A belt-drive motor in a robot's forearm is clamped against a wall and slides 1.5 mm either way to tension its belt. Its screws come from the motor's side and need something to thread into in the belt chamber beyond, where no spanner fits.
- Four M4 screws on a 70 mm circle at 45°. They stand 8 mm out of the chamber's floor and move with the motor.
- A pulley hub, 22 across, rises through the middle. Its flange, 50 across, starts 8 mm above the floor.
- Free floor: 68 × 68 with corners of at least 6.
- The belt pulls sideways with up to 100 N.
- Dry chamber, 20 units a year.

Four loose nuts would turn and drop, so one plate takes all four screws. It slides on the floor together with the motor, and tightening from the motor's side clamps the wall between them.

It is laser-cut from 5052 aluminium, 62 × 62 with 6 mm corners, which leaves 3 mm to the edge of the free floor. The threads are tapped right through. At 6.35 thick an M4 screw has 1.6 diameters of thread, sound in aluminium. The plate's top stays 1.65 mm below the pulley's flange.

The hole in the middle is 30 across and clears the 22 mm hub by 4 mm.

Holding is easy: with 1.5 kN in each screw, one face alone grips with 4 × 1,500 × 0.15 = 900 N, against the belt's 100 N.

The model, in FreeCAD:

```python
"""J5 nut plate."""

import math
import FreeCAD as App
import Part
from FreeCAD import Vector


def ring(pcd, count, start=0.0):
    turns = [math.radians(start + 360 * k / count) for k in range(count)]
    return [(pcd / 2 * math.cos(a), pcd / 2 * math.sin(a)) for a in turns]


MOTOR_60_FRAME = 60
MOTOR_60_PCD = 70
MOTOR_60_M = 4
SHELF_T = 6.35

side = MOTOR_60_FRAME + 2
plate = Part.makeBox(side, side, SHELF_T, Vector(-side / 2, -side / 2, 0))
plate = plate.makeFillet(6, [e for e in plate.Edges if e.BoundBox.ZLength > SHELF_T / 2])

cuts = [Part.makeCylinder(15, SHELF_T + 2, Vector(0, 0, -1))]
for x, y in ring(MOTOR_60_PCD, 4, 45):
    cuts.append(Part.makeCylinder(MOTOR_60_M / 2, SHELF_T + 2, Vector(x, y, -1)))

result = plate.cut(cuts)
Part.show(result)
```
